- Leads dry abrasive from a hose into the mixing chamber of a waterjet head.
- Datum: the flat face of the port, 8 mm across, with the port's axis square to it.
- The port is tapped M6 for 7 mm, then continues as a 5 mm hole.
- A round carbide lining lies across the end of the hole. It has a slanting 3 mm feed passage with a 4.6 mm socket, whose floor is 12.5 mm below the datum. The lining is 10 mm across and its axis stands at 35° to the port's, so the socket is 3.5 mm deep on its upper side and open on its lower side.
- The lining is loose until something keeps its passage in line with the port.
- Hose: 6 mm bore, pushed on by hand; suction only, no pressure.
- It is replaced when worn. 150 a year for new heads.

The nipple does two jobs: it feeds the abrasive and it keeps the lining from turning. Its inner end is a 4.5 mm spigot that reaches 12.3 mm below the face. It enters the lining's socket and stops 0.2 mm short of the floor, so the thread never presses on brittle carbide.

Below its countersunk mouth the bore is 3 mm throughout and matches the lining's passage, so the way doesn't narrow between them. On the socket's open side a pocket 1 mm deep is left beside the way, and it will fill with grit. The spigot's wall is then 0.75 mm.

Above it is a short M6 thread with a relief, so the 7 mm stem's shoulder lands flat on the port's face. The stem stands out 21 mm. It stretches the 6 mm hose, and two shallow grooves near its end help to hold it. At a plain end the hose's 6 mm bore would meet a flat ring 1.5 mm wide, which catches the grit. So the mouth is countersunk at 60° to 5.4 mm across, which leaves a lip of 0.3 mm, or 0.25 mm at the spanner flats.

Every surface but two flats is round about one axis, so the piece is turned from 303 stainless bar, which cuts freely and stands the wet. Round all over, it would give a spanner no hold, and fingers on a 7 mm stem can't be relied on to tighten the shoulder or to free a worn piece. So two flats are milled over the last 3 mm of the stem, 5.9 mm across to let a 6 mm spanner on freely. The hose covers them and seals on the round stem below.

The part in build123d (millimetres):

```python
"""Abrasive nipple."""

from build123d import *

EDGE = 0.5  # lead-in chamfer of shafts and bores
END_PLAY = 0.2
FEED_SEAT = 21
FEED_D = 7
FEED_L = 21
FEED_BORE = 3
FEED_SPIGOT_D, FEED_SPIGOT_AT = 4.5, 8.5  # the nipple's end enters the lining and clocks it


def half_section(points):
    """The sketch of a turned piece: (radius, z) points in the XZ plane."""
    with BuildSketch(Plane.XZ) as section:
        with BuildLine():
            Polyline(*points, close=True)
        make_face()
    return section.sketch


def turned(points):
    with BuildPart() as part:
        revolve(half_section(points), Axis.Z)
    return part.part


def cut(tool, *places):
    with Locations(*places):
        add(tool, mode=Mode.SUBTRACT)


FEED_THREAD_L, FEED_RELIEF, FEED_END = 5.5, (4.7, 1.5), FEED_SEAT - FEED_SPIGOT_AT - END_PLAY
FEED_GROOVE, FEED_GROOVES_AT = (6.4, 1.5), (12, 16)  # they keep the hose on
FEED_MOUTH = (5.4, 2.08)  # width and depth of the 60 degree countersink that leads the grit in from the hose
FEED_FLATS = (5.9, 3)  # size across and length, for a 6 mm spanner

r, R, relief, spigot = FEED_BORE / 2, FEED_D / 2, FEED_RELIEF[0] / 2, FEED_SPIGOT_D / 2
with BuildPart() as nipple:
    revolve(half_section([(r, -FEED_END), (spigot - 0.3, -FEED_END), (spigot, 0.3 - FEED_END), (spigot, -FEED_THREAD_L), (3 - EDGE, -FEED_THREAD_L), (3, EDGE - FEED_THREAD_L), (3, -FEED_RELIEF[1]),
                          (relief, -FEED_RELIEF[1]), (relief, 0), (R, 0), (R, FEED_L - EDGE), (R - EDGE, FEED_L), (FEED_MOUTH[0] / 2, FEED_L), (r, FEED_L - FEED_MOUTH[1])]), Axis.Z)
    cut(turned([(FEED_GROOVE[0] / 2, 0), (R, 0), (R, FEED_GROOVE[1]), (FEED_GROOVE[0] / 2, FEED_GROOVE[1])]), *[Pos(0, 0, z) for z in FEED_GROOVES_AT])
    cut(Solid.make_box(FEED_D, FEED_D, 2 * FEED_FLATS[1], Plane((-R, FEED_FLATS[0] / 2, FEED_L - FEED_FLATS[1]))), Location(), Rot(0, 0, 180))  # spanner flats

result = nipple.part
```
